Three stereo cameras stand round the mast of an outdoor robot, looking ahead and to both sides. They need a cover against rain and high sun. Datum: the mast's axis, and the top of the plate that the cameras stand on.
- Mast: 30 mm square, running on up through the cover.
- Cameras: 33 mm high, front faces 80.5 mm from the axis, outer corners 92 mm from it. Lens centres 16.5 mm up.
- Each camera must see 30° upward.
- Four posts, 37 mm high with M4 threads, at ±55 mm across and ±62 mm fore and aft.
- Another sensor's 6 mm lead, with its plug, passes close behind the mast.
- No load but its own weight, shaken at 2.4 g.
- One a year.

The roof should reach past the cameras without blocking their view. At 220 mm across, it stands 18 mm beyond their corners and about 30 mm beyond their front faces. Its underside is 20.5 mm above the lens centres, so they see up to about 35°, more than the 30° asked.

Nothing loads it, so I laser-cut it from 5 mm white acrylic. White keeps it cooler in the sun, the cut edge needs no finishing, and it doesn't rust or want paint.

The mast passes through a 31 mm square hole with 0.5 mm on each side. The roof therefore goes on over the mast's top, before whatever stands there. Behind it, a 30 x 22 mm window lets the lead through with its plug. Four 4.5 mm holes meet the posts. Some rain will run down the mast and through the window, but both lie behind the cameras and away from the lenses.

CAD program (build123d, mm):

```python
"""Tier roof. z = 0 is its underside, 37 mm above the plate that the cameras stand on; the mast's axis is x = y = 0, and -y is ahead."""

import math
from build123d import *

PROFILE = 30
HALF = PROFILE / 2
MAST_PLATE_T = 5
ROOF_D = 220
TIER_POSTS = (110, 124)
MAST_HOLE, TIER_WAY = PROFILE + 1, (30, 22)  # the tier's cable way behind the mast
Z = Vector(0, 0, 1)
SIDES = (1, -1)
BASE = (Align.CENTER, Align.CENTER, Align.MIN)
CLEAR = {3: 3.4, 4: 4.5, 5: 5.5, 6: 6.6, 8: 9}


def sin(angle):
    return math.sin(math.radians(angle))


def tan(angle):
    return math.tan(math.radians(angle))


def outline(corners):
    """A flat face through corners (x, y) or (x, y, radius)."""
    points = [Vector(*c[:2]) for c in corners]
    arcs = []
    for k, corner in enumerate(corners):
        p, radius = points[k], corner[2] if len(corner) > 2 else 0
        a, b = (points[k - 1] - p).normalized(), (points[(k + 1) % len(points)] - p).normalized()
        half = a.get_angle(b) / 2
        back = radius / tan(half)
        arcs.append((p + a * back, p + (a + b).normalized() * (radius / sin(half) - radius), p + b * back) if radius else (p,))
    edges = []
    for before, arc in zip(arcs[-1:] + arcs, arcs):
        if (arc[0] - before[-1]).length > 1e-6:
            edges.append(Edge.make_line(before[-1], arc[0]))
        if len(arc) > 1:
            edges.append(Edge.make_three_point_arc(*arc))
    face = Face(Wire(edges))
    return face if face.normal_at().Z > 0 else -face


def oblong(x0, x1, y0, y1, radius=0):
    return outline([(x0, y0, radius), (x1, y0, radius), (x1, y1, radius), (x0, y1, radius)])


def centred(w, h, radius=0):
    return oblong(-w / 2, w / 2, -h / 2, h / 2, radius)


def along_z(face, z0, z1, mode=Mode.ADD):
    extrude(Plane.XY.offset(z0) * face, z1 - z0, dir=Z, mode=mode)


def boss(points, way, d, length, mode=Mode.ADD):
    """A cylinder from each point."""
    with Locations(*[Plane(p, z_dir=way) for p in points]):
        Cylinder(d / 2, length, align=BASE, mode=mode)


def holes(points, way, d, depth):
    boss(points, way, d, depth, Mode.SUBTRACT)


def grid_of(w, h, z=0, about=(0, 0)):
    return [(about[0] + i * w / 2, about[1] + j * h / 2, z) for i in SIDES for j in SIDES]


def tier_disc(d):
    """A round plate with the mast's hole, the cable way behind it, and the posts' holes."""
    boss([(0, 0)], Z, d, MAST_PLATE_T)
    along_z(centred(MAST_HOLE, MAST_HOLE, 2), 0, MAST_PLATE_T, Mode.SUBTRACT)
    along_z(Pos(0, HALF + 6 + TIER_WAY[1] / 2) * centred(*TIER_WAY, 6), 0, MAST_PLATE_T, Mode.SUBTRACT)
    holes(grid_of(*TIER_POSTS), Z, CLEAR[4], MAST_PLATE_T)


with BuildPart() as roof:
    tier_disc(ROOF_D)

result = roof.part
```
